- Job: hold a swivel caster in a cut-out of a robot's low chassis plate.
- Datum: the caster's swivel axis at floor level.
- Caster: 70 mm high; top plate 48 mm square with M5 screws from below on a 36 mm square. Its wheel sweeps a circle of 43 mm radius and trails 18 mm.
- Chassis plate: 6.35 mm steel, top face 28.35 mm up, cut away to 47 mm from the axis.
- Two of the four positions also carry a motor driver above the caster: 56 × 70 × 30 mm, with two M3 screws 80 mm apart. One design should serve all four.
- Load: 400 N upwards at the wheel, when the robot is pushed until it nearly stands on one caster.
- 400 a year.

The caster's top lies 41.65 mm above the plate, so the bracket is a Z: a crown over the caster, a drop beside it and a foot on the plate. One laser-cut strip of 6.35 mm mild steel with two bends makes it, zinc plated.

The strip is 48 mm wide, like the caster's top. The drop stands 53 mm from the axis to its outside, and its lower bend curves away from the wheel, which leaves about 7 mm to the sweep.

The foot is held by two M5 screws 73 mm from the axis. With the wheel trailing away from them, the lever is 91 mm: 400 N × 91 mm = 36 N m. Across the screw holes, the weakest section, that gives about 150 MPa, against a yield of 235.

The crown is thick enough to be tapped: four M5 for the caster and two M3 for the driver. It runs 50 mm past the axis to reach the driver's far screw. The hole for the near one lies under 3 mm from the start of the upper bend, which would pull it out of shape, so it is left out of the laser-cut blank, and drilled and tapped after bending.

The part in build123d (millimetres):

```python
"""Caster bracket."""

import math
from build123d import *

SIDES = (1, -1)
RIM_ROWS = (
    (18, 265, 148, 316, 2.15, 1.85, 0, -55, 22), (21, 274, 157, 325, 2.15, 1.85, 0, -55, 22), (29, 279, 162, 330, 2.15, 1.85, 0, -55, 22),
    (42, 281, 164, 332, 2.15, 1.85, 0, -55, 22), (60, 283, 166, 334, 2.15, 1.85, 0, -55, 22), (96, 286, 169, 337, 2.15, 1.85, 0, -55, 22))
SHELL_WALL = 3
RIM_GAP = 1
RIM_FLOOR = RIM_ROWS[0][0] + SHELL_WALL
THICK = 6.35
CLEAR = {3: 3.4, 4: 4.5, 5: 5.5, 6: 6.6, 8: 9}
PLATE_Z = RIM_FLOOR + RIM_GAP
FLOOR = PLATE_Z + THICK
CASTER_H = 70
CASTER_TOP = 48
CASTER_HOLES = 36
BRACKET_CROWN, BRACKET_REACH, BRACKET_FOOT, BRACKET_BOLTS = 50, 53, 36, [(73, s * 14) for s in SIDES]
DRIVER, DRIVER_ON_BRACKET = (56, 70, 30), -5


def corners(w, h, x=0, y=0):
    return [(x + i * w / 2, y + j * h / 2) for i in SIDES for j in SIDES]


def bending(t):
    """The inner radius and the k factor of a bend; plate from 6 thick takes a wider one."""
    return (t, 0.38) if t < 6 else (9, 0.43)


def allowance(t):
    radius, k = bending(t)
    return math.pi / 2 * (radius + k * t)


def unfolded(t, *legs):
    """The flat length of legs that are measured to the outside of the bends between them."""
    return sum(legs) - (len(legs) - 1) * (2 * (bending(t)[0] + t) - allowance(t))


def bend(t, heading, *legs, up=1):
    """A square bend at the end of the legs: the heading of its flange, its line's distance from the origin, and its sense."""
    return heading, unfolded(t, *legs) - bending(t)[0] - t + allowance(t) / 2, up


def folded(sketch, t, bends=()):
    """A sheet piece from its blank; the outermost bends come first."""
    with BuildPart() as sheet:
        extrude(sketch, t, dir=(0, 0, 1))
        for heading, distance, up in bends:
            out = Vector(1, 0, 0).rotate(Axis.Z, heading)
            start, end = (Plane(out * (distance + s * allowance(t) / 2), z_dir=out) for s in (-1, 1))
            axis = Axis(start.origin + (0, 0, t * (up > 0) + up * bending(t)[0]), out.cross(Vector(0, 0, up)))
            flange = split(sheet.part, end, Keep.TOP, mode=Mode.PRIVATE)
            split(bisect_by=start, keep=Keep.BOTTOM)
            revolve(sheet.faces().filter_by(start).group_by(Axis((0, 0, 0), out))[-1], axis, 90)
            add(flange.translate(out * -allowance(t)).rotate(axis, 90))
    return sheet.part


def on_plan(frames, points):
    """x and y of the same points of several pieces."""
    return [tuple((frame * Pos(x, y)).position)[:2] for frame in frames for x, y in points]


DRIVER_SEAT = Pos(DRIVER_ON_BRACKET, 0, THICK) * Rot(0, 0, 90)


def blank_caster_bracket():
    """A Z whose crown lies on z = 0, over the caster and 70 above the floor; two of the four also carry a motor driver."""
    legs = (BRACKET_REACH, CASTER_H - FLOOR + THICK)
    with BuildSketch() as blank:
        with Locations((-BRACKET_CROWN, 0)):
            RectangleRounded(BRACKET_CROWN + unfolded(THICK, *legs, BRACKET_FOOT), CASTER_TOP, 5, align=(Align.MIN, Align.CENTER))
        with Locations(*[(unfolded(THICK, *legs, x - BRACKET_REACH + THICK), y) for x, y in BRACKET_BOLTS]):
            Circle(CLEAR[5] / 2, mode=Mode.SUBTRACT)
        with Locations(*corners(CASTER_HOLES, CASTER_HOLES)):
            Circle(2.5, mode=Mode.SUBTRACT)
        with Locations(*on_plan([DRIVER_SEAT], lugs(DRIVER))):  # drawn for the finished piece: leave the one at x = 35 out of the laser's drawing, and drill it after bending
            Circle(1.5, mode=Mode.SUBTRACT)
    return blank.sketch, THICK, [bend(THICK, 0, *legs), bend(THICK, 0, BRACKET_REACH, up=-1)]


def lugs(size):
    """The two screw holes of a boxed unit."""
    return [(0, s * (size[1] / 2 + 5)) for s in SIDES]


result = folded(*blank_caster_bracket())
```
